At the rear of an underwater servo, a free-turning disc carries one cheek of the user's fork, and this part is the fixed journal on which the disc's plastic bush runs. From the lid's outer face, it enters a blind hole reamed 8 mm across to 5.2 mm deep; the bush has a 10 mm bore, 4 mm long, which can close by 0.05 mm once fitted and soaked, and runs against the lid, kept on by a 12 × 1 mm washer and an M4 × 6 screw. The load is 40 N sideways, up to 10 mm outside the lid, in standing sea water, for 400 units a year.

Standing water under a bush is where stainless steel pits, so I use titanium grade 2, turned in one chucking so that journal and shank run true.

The shank is knurled, 8.06 across and 4.8 long. It is pressed in until the wider journal lands on the lid, which sets the height without a gauge.

The journal is 9.85 across, which leaves 0.1 of play after the bush has closed in. It is 4.2 long, so the washer clamps on the journal's end and leaves the bush 0.2 to turn freely.

The M4 thread goes 6.1 deep, for 5 of screw, and runs on into the shank to find that length. The shank still sees only 40 N × 10 mm / 47 mm³, about 9 MPa, and the bush about 1 MPa on average, with more at its ends, since the load lies outside it.

CAD program (CadQuery, mm):

```python
"""Idler stub. Pressed into the lid up to z = 0; a screw and a washer keep the bush on."""

import math
import cadquery as cq

PITCH = {2: 0.4, 2.5: 0.45, 3: 0.5, 4: 0.7, 10: 1}
DRILL_POINT = 140
BREAK, SMALL_BREAK = 0.3, 0.2  # usual chamfers and lead-ins
BUSH_BORE = 10
BUSH_L = 4
BUSH_PLAY = 0.15
STUB_D, STUB_L, STUB_TIGHT, STUB_THREAD = 8, 4.8, 0.06, 6.1  # the shank is knurled
STUB_JOURNAL = BUSH_L + 0.2


def turned(*profile):
    """A solid of revolution about z from (radius, z) corners."""
    return cq.Workplane("XZ").polyline(profile).close().revolve(360, (0, 0, 0), (0, 1, 0))


def hole(*steps, mouth=0, point=False):
    """The room of a stepped hole that goes down from z = 0; each step is (diameter, depth)."""
    first, (last_d, last_depth) = steps[0][0] / 2, steps[-1]
    profile, top = [(0, 0), *([(first + mouth, 0)] if mouth else [])], mouth
    for d, depth in steps:
        profile += [(d / 2, -top), (d / 2, -depth)]
        top = depth
    return turned(*profile, (0, -last_depth - point * last_d / 2 / math.tan(math.radians(DRILL_POINT / 2))))


def tap_drill_depth(d, thread):
    return thread + 1.5 * PITCH[d] + 0.1


def tapped_hole(d, thread, mouth=0):
    return hole((d, thread), (d - PITCH[d], tap_drill_depth(d, thread)), mouth=mouth, point=True)


stub = (
    cq.Workplane("XY")
    .circle((STUB_D + STUB_TIGHT) / 2)
    .extrude(-STUB_L)
    .union(cq.Workplane("XY").circle((BUSH_BORE - BUSH_PLAY) / 2).extrude(STUB_JOURNAL))
    .faces("<Z or >Z")
    .edges()
    .chamfer(BREAK)
    .cut(tapped_hole(4, STUB_THREAD, mouth=SMALL_BREAK).translate((0, 0, STUB_JOURNAL)))
)

result = stub
```
